In this air slide the piston stands still and a 20 mm cylinder moves over it. Two stock U-cups, 20 x 14 x 2.55 mm, seal it, one for each direction, at up to 7 bar.

Two hollow rod halves, 9.48 mm in diameter, clamp the piston between their ends with about 800 N. A 6.97 mm stud on the same axis joins them. A 5 x 1 mm O-ring in a groove round the stud's middle seals against the piston's bore, so that no air passes along the stud from one chamber to the other. Air leaves each rod half through a slot across its end, 2 mm wide and 2 mm deep, and must reach the chamber on that side. At the hardest stop a gland with a 9.5 mm bore comes within 1 mm of the piston's face.

Glands elsewhere guide the rod, so the piston needn't touch the bore. Every millimetre of piston lengthens the slide; stay under 10 mm. 500 a year, greased for life.

Length is what counts, so the grooves and the clamping share it. Two 3 mm grooves, with 0.9 mm lands outside and 1 mm between them, make 8.8 mm.

The rod halves clamp a 4.6 mm web in the middle. They sit in recesses 11.8 mm across and 2.1 mm deep, just deeper than their slots. Air comes out into a ring 1.2 mm wide round the rod and on to the chamber. With flat faces, half of each slot would lie inside the gland at the hardest stop.

The clamped ring is about 18 mm², so 800 N gives some 45 MPa, which 6061-T6 carries easily. The piston is turned, with the outside, grooves and 7 mm bore in one chucking, so that the seals run true to the stud.

At 19.75 mm it clears the bore by 0.125 mm all round. Between recess and groove floor 1.1 mm of wall remains.

The part in CadQuery (millimetres):

```python
"""Piston. The rod ends sit in its recesses, where the air comes out round them."""

import cadquery as cq

EDGE = 0.3  # edge break and lead-in
BORE = 20
PISTON_D, PISTON_L, PISTON_LAND = BORE - 0.25, 8.8, 0.9
PISTON_WEB, PISTON_RECESS_D = 4.6, 11.8
CUP_GROOVE_D = 14
CUP_GROOVE_W = 3
PILOT_D = 7


face = PISTON_L / 2
piston = cq.Workplane("XY").circle(PISTON_D / 2).extrude(face, both=True)
for z in (face - PISTON_LAND - CUP_GROOVE_W, -face + PISTON_LAND):
    groove = (
        cq.Workplane("XY", origin=(0, 0, z))
        .circle(BORE / 2)
        .circle(CUP_GROOVE_D / 2)
        .extrude(CUP_GROOVE_W)
    )
    piston = piston.cut(groove)
for side in (">Z", "<Z"):
    piston = piston.faces(side).workplane(origin=(0, 0, 0)).hole(PISTON_RECESS_D, face - PISTON_WEB / 2)
piston = piston.faces(">Z").workplane(origin=(0, 0, 0)).hole(PILOT_D)
piston = piston.faces(">Z or <Z").edges().chamfer(EDGE)
piston = piston.edges("%CIRCLE").edges(cq.selectors.RadiusNthSelector(0)).chamfer(EDGE)

result = piston
```
